A mass flow controller for hydrogen has a block whose inlet end is open so that a bypass can be loaded. This part closes that end and carries the inlet fitting. Positions are in mm from the flow axis on the joint face.

- Block: M4 threads at (±9.3, ±8); 2 mm dowels at (±10, 0), 2.5 proud.
- Nickel ring, 14 × 13.2, in the block's pocket: crushing it takes up to 9.3 kN. The four screws give 14 kN; their heads are 7 across and 4 high.
- Bypass spring, 12.4 outside and 10.6 inside, rests on the joint face with 9 N.
- Inlet fitting: tube end 6.35 × 4.6, starting 16 from the joint. Leave room there for a weld head.
- Panel 12.7 below the axis, housing 16.3 above it, skirts 25.96 apart.
- Loads: 10 bar; 60 N sideways at the inlet bead, 45.5 from the joint.
- Gas touches metal only.
- 4,000 a year.

The flange must crush a metal ring evenly and end in a neck that can be welded. I turn and mill it from 316L, which welds to the fitting and suits clean hydrogen.

It is 8 mm thick. Recesses 4 mm deep sink the screw heads flush and leave 4 mm of steel under them. The screws sit 3.6 mm from the sides, so the 7.8 mm recesses run out sideways. The lower pair also opens downward, since closing it would leave a lip of only 0.8 mm.

At 10 bar the gas pushes with π/4 × 14² × 1 = 154 N. The screws keep 14 − 9.3 = 4.7 kN after the greatest crush.

The 4.6 mm bore widens to 8.6 mm at the joint, still inside the spring's 10.6 mm, so the spring has a flat seat.

The neck stands out 8 mm with a 0.6 mm root radius. It is the weak spot: 60 N at the bead gives 60 × 37.5 / 18.2 = 124 MPa.

The part in CadQuery (millimetres):

```python
"""Inlet flange."""

import cadquery as cq

AXIS_Z = 12.7
BODY_W = 25.8
BODY_H = 29
FLANGE_T, DIFFUSER = 8, 2
PORT_BORE = 4.6
NECK_D, NECK_R, STUB_L = 6.35, 0.6, 8  # weld end 6.35
M4_CLEAR = 4.5
BOLT_X = 9.3
BOLT_Z = 8
BOLTS = [(sx * BOLT_X, sz * BOLT_Z) for sz in (1, -1) for sx in (-sz, sz)]
RECESS_W, RECESS_R, RECESS_DEPTH = 7.8, 3.8, 4
DOWELS = [(-10, 0), (10, 0)]
DOWEL_DEPTH = 3.5
DOWEL_CLEAR = 2.05


def drill(d, depth):
    tip = depth + 0.3 * d
    return (
        cq.Workplane("XZ")
        .polyline([(0, 0), (d / 2, 0), (d / 2, depth), (0, tip)])
        .close()
        .revolve(360, (0, 0, 0), (0, 1, 0))
    )


neck = cq.Workplane("XY", origin=(0, 0, FLANGE_T)).circle(NECK_D / 2).extrude(STUB_L)

flange = (
    cq.Workplane("XY", origin=(0, BODY_H / 2 - AXIS_Z, 0))
    .box(BODY_W, BODY_H, FLANGE_T, centered=(True, True, False))
    .union(neck)
    .edges("%CIRCLE").edges("<Z").fillet(NECK_R)
    .faces(">Z").workplane(origin=(0, 0, 0)).hole(PORT_BORE)
    .faces("<Z").edges("%CIRCLE").chamfer(DIFFUSER)
)

# screw recesses, open to the sides
for x, y in BOLTS:
    drop = 0 if y > 0 else RECESS_W  # the lower pair also opens downward
    recess = (
        cq.Workplane("XY", origin=(2 * x, y - drop / 2, FLANGE_T - RECESS_DEPTH))
        .rect(2 * BOLT_X + RECESS_W, RECESS_W + drop)
        .extrude(RECESS_DEPTH)
        .edges("|Z").fillet(RECESS_R)
    )
    flange = flange.cut(recess)

flange = flange.cut(
    cq.Workplane("XY").pushPoints(BOLTS).circle(M4_CLEAR / 2).extrude(FLANGE_T)
)

for x, y in DOWELS:
    flange = flange.cut(drill(DOWEL_CLEAR, DOWEL_DEPTH).translate((x, y, 0)))

result = flange
```
